The main beams of our transfer cart are S235 tubes, 100 x 180 mm outside with a 10 mm wall, so the mouth is 80 x 160 mm with inside corners of 10 mm radius. I need something that closes each end against dirt and washing water for the life of the cart.

Another frame member butts against the tube's end face, so nothing may stand out beyond it. Inside the tube there's free depth. It carries no load beyond the odd knock during building. The beam is painted after all work on the frame is done. Each cart has two beams, and we build 60 carts, so that's 240 a year.

The closure has to sit inside the mouth, because the end face belongs to another member. A flat plate pushed in a few millimetres and welded round does that, and the recess leaves room for the bead behind the end face.

It is S235, like the tube, so it welds without trouble and takes the same paint. Laser cutting gives the outline with no tool.

The plate is 79.7 x 159.7 mm, 0.15 mm clear on each side: it drops into a mouth of nominal size, is ground to suit a tighter one, and the gap is small enough to weld over. Its corners have the tube's inside radius of 10 mm, so the gap stays nearly even all round. At 6 mm thick it stands the heat of the weld. Nothing loads it, so it needs no ribs or folds.

CAD program (FreeCAD, mm):

```python
"""Beam cap. Closes a main beam's end from inside."""

import FreeCAD as App
import Part
from FreeCAD import Vector

CORNER_T = 6
BEAM = (100, 180, 10)


def block(width, height, z0, z1, radius=0):
    """A rectangular boss or pocket between two heights."""
    box = Part.makeBox(width, height, z1 - z0, Vector(-width / 2, -height / 2, z0))
    if radius:
        corners = [e for e in box.Edges if abs(e.Vertexes[0].Z - e.Vertexes[1].Z) > 0.001]
        box = box.makeFillet(radius, corners)
    return box


width, height, wall = BEAM
cap = block(width - 2 * wall - 0.3, height - 2 * wall - 0.3, -CORNER_T, 0, radius=wall)

result = cap
Part.show(result)
```
